An electrical drawer slides out through the front of this sprayer's deck. Design the bar that closes that opening and ties the two front corners together; a fitter must be able to take it off with hand tools.

Each corner has a folded bracket, 3 mm thick. Take the brackets' inner front face as the datum plane and their lower edge as zero height. They have 11 mm holes, 776 mm apart and 15.9 mm up. Their side walls are 903 mm apart inside, with a 4 mm inside bend radius. Fixed deck members end 32.3 mm behind the datum plane, and a shoe under the tank hangs 38.7 mm up.

Branches press on the middle with up to 1 kN. Expect mud, spray chemicals and daily washing. Yearly need: 300.

A 1 kN push midway between bolts 776 mm apart gives 1,000 × 776 / 4 = 194 N m. Square S235 tube of 31.75 × 2 mm has a section modulus of about 2,120 mm³, so it sees 91 MPa. It also fits the 32.3 mm depth with about 0.6 mm to spare, enough to slide it out downwards.

I saw it to 895 mm. That leaves 4 mm at each end, so the tube stays clear of the brackets' bend radius and its front face lies flat on them.

The bolts pass from front to rear. Tightened on bare tube they would dent the 2 mm walls, so the two holes are 14.5 mm and take welded sleeves that carry the clamping force. The sleeves' welds are ground flush, since a proud bead would hold the tube off the brackets and use up the 0.6 mm. Powder coat then protects the outside. It hardly reaches into the open tube, so cavity wax is sprayed in from both ends after coating. The tube itself takes only two cuts and two drilled holes.

CAD program (CadQuery, mm):

```python
"""Front rail.

The origin is in the middle of the tube: x along it, y to the rear, z up.
The brackets' inner front face is at y = -15.875, and their lower edge at z = -15.875."""

import cadquery as cq

rail, rail_wall, rail_corner = 31.75, 2, 3
deck_w = 903
end_rail_len = deck_w - 8
corner_bolt_x = 388
sleeve_hole = 14.5


def square_bar(side, corner, length):
    return cq.Workplane("XY").box(length, side, side).edges("|X").fillet(corner)


bore = square_bar(rail - 2 * rail_wall, rail_corner - rail_wall, end_rail_len)
holes = (
    cq.Workplane("XZ")
    .pushPoints([(s * corner_bolt_x, 0) for s in (-1, 1)])
    .circle(sleeve_hole / 2)
    .extrude(rail, both=True)
)

result = square_bar(rail, rail_corner, end_rail_len).cut(bore).cut(holes)
```
